A hollow servo motor in a lift-and-turn actuator needs a body between its bearing plate (z = 0, y up) and its end cap (z = 56), flush with both at 42 mm square, corners turned to 54 mm. It holds a bonded stator, 38 mm in diameter, from z = 13 to 41, with 34 mm windings reaching z = 44.5, and a 37 × 7 mm thrust bearing from z = 47 that can push 1.2 kN towards z = 0; the plate enters with a 38 mm spigot 1.5 mm long, the cap with a 37 mm one 2 mm long, and at each end there is a 2 mm dowel at (11, 18). Four M3 tie screws pass through on a 31 mm square, a 1.5 mm sensor lead enters from the cap at (−11, 18) and must surface on top between z = 0 and 21.5, in the hollow of the cable cover, and a 10.4 mm wide board tab with the motor's leads needs a way out through the top within 12 mm of z = 0, in 1,600 housings a year.

Five long, narrow passages run the full 56 mm: four for tie screws and one for the sensor lead. An extruded 6063 profile has them from the start, at 3.4 and 3 mm, so nothing deep is drilled. The profile is sawn, faced and bored from both ends.

The stator bore is 38 mm to z = 41, and the bearing seat 37 mm from z = 47. Between them a 35 mm land gives each its shoulder and clears the windings by 0.5 mm. Allowing for a 0.3 mm chamfer on the bearing, its shoulder carries on π/4 × (36.4² − 35²) = 79 mm², so 1.2 kN presses on it with 15 MPa.

Walls are what the square leaves: 2 mm at the flats, 1.2 mm beside the tie holes and only 0.6 mm between lead channel and stator bore, so that bore must run true to the profile.

A 14 × 10 mm window, open to the inner end, passes over the board's tab when the motor is pushed on. A 3 × 11 mm slot lets the sensor lead up.

The model, in build123d:

```python
"""Motor housing. It stands on z = 0, but values named _AT or _END are counted from 19 mm below that, so PLATE_END is z = 0."""

import math
from build123d import *

BODY, CORNER_D, CORNER_R = 42, 54, 1  # square section, its corners turned off
EDGE, LEAD_IN = 0.3, 0.4  # chamfers at the mouths of the stator bore and of the bearing seat
PLATE_END = 19
HOUSING_END = 75
DRILL_POINT = 0.3  # height of a 118 degree point over its diameter
BRIDGE = 6
DOWEL_D = 2
DOWEL_HOLE = 3.6
HOUSING_DOWEL = (11, 18)
LARGE_OD = 37
LARGE_AT = 66
TIE_SQUARE = 31
TIE_HOLE = 3.4
STATOR_OD = 38
STACK = 28
STACK_AT = 32
HOUSING_L, HOUSING_LAND, HOUSING_VOID = HOUSING_END - PLATE_END, 35, 34
CHANNEL_D, CHANNEL = 3, (-11, 18)  # way of the sensor lead
WINDOW_W, WINDOW_L, WINDOW_R = 14, 10, 2.2  # open to the inner end, so that it passes over the board's tab and the motor's leads lie in it
EXIT_W, EXIT_L, EXIT_AT = 3, 11, 35  # slot from the channel up under the cover


def outline():
    """The body's section."""
    with BuildSketch() as face:
        Rectangle(BODY, BODY)
        Circle(CORNER_D / 2, mode=Mode.INTERSECT)
        fillet(face.vertices(), CORNER_R)
    return face.sketch


def chamfered(corners):
    """Points (diameter, z) of a profile whose corners are (diameter, z) or (diameter, z, chamfer)."""
    points = []
    for k, (d, z, *size) in enumerate(corners):
        for other in (corners[k - 1], corners[(k + 1) % len(corners)]) if size else ():
            way = Vector((other[0] - d) / 2, other[1] - z).normalized() * size[0]
            points.append((d + 2 * way.X, z + way.Y))
        if not size:
            points.append((d, z))
    return points


def section(*corners):
    """Half section of a round feature, to be revolved about z."""
    with BuildSketch(Plane.XZ) as face:
        with BuildLine():
            Polyline([(d / 2, z) for d, z in chamfered(corners)], close=True)
        make_face()
    return face.sketch


def seat(d, z0, z1, lead=LEAD_IN):
    """Half section of a bore from its chamfered mouth at z0 to z1."""
    return section((0, z0), (d + 2 * lead, z0), (d, z0 + math.copysign(lead, z1 - z0)), (d, z1), (0, z1))


def drilled(d, depth):
    """A blind hole down from z = 0, with the drill's point."""
    with BuildPart() as hole:
        revolve(section((0, 0), (d, 0), (d, -depth), (0, -depth - DRILL_POINT * d)), Axis.Z)
    return hole.part


def facing(origin, normal):
    return Location(Plane(origin, z_dir=normal))


TIES = [(x * TIE_SQUARE / 2, y * TIE_SQUARE / 2) for x, y in ((1, 1), (-1, 1), (-1, -1), (1, -1))]


def housing_section():
    """The extruded profile."""
    with BuildSketch() as face:
        add(outline())
        Circle(HOUSING_VOID / 2, mode=Mode.SUBTRACT)
        with Locations(*TIES):
            Circle(TIE_HOLE / 2, mode=Mode.SUBTRACT)
        with Locations(CHANNEL):
            Circle(CHANNEL_D / 2, mode=Mode.SUBTRACT)
    return face.sketch


def window():
    """In the housing's top. It runs out past the inner end."""
    with BuildSketch(Plane.XZ.offset(-BODY / 2)) as face:
        RectangleRounded(WINDOW_W, 2 * WINDOW_L, WINDOW_R)
    return face.sketch


with BuildPart() as housing:
    extrude(housing_section(), HOUSING_L)
    Hole(HOUSING_LAND / 2)
    revolve(seat(STATOR_OD, 0, STACK_AT + STACK - PLATE_END, EDGE), Axis.Z, mode=Mode.SUBTRACT)
    revolve(seat(LARGE_OD, HOUSING_L, LARGE_AT - PLATE_END), Axis.Z, mode=Mode.SUBTRACT)
    extrude(window(), BRIDGE, mode=Mode.SUBTRACT)
    with BuildSketch(Plane.XZ.offset(-BODY / 2)):
        with Locations((CHANNEL[0], EXIT_AT - PLATE_END)):
            SlotOverall(EXIT_L, EXIT_W, rotation=90)
    extrude(amount=BODY / 2 - CHANNEL[1] - EDGE, mode=Mode.SUBTRACT)
    with Locations((*HOUSING_DOWEL, HOUSING_L), facing((*HOUSING_DOWEL, 0), (0, 0, -1))):
        add(drilled(DOWEL_D, DOWEL_HOLE), mode=Mode.SUBTRACT)

result = housing.part
```
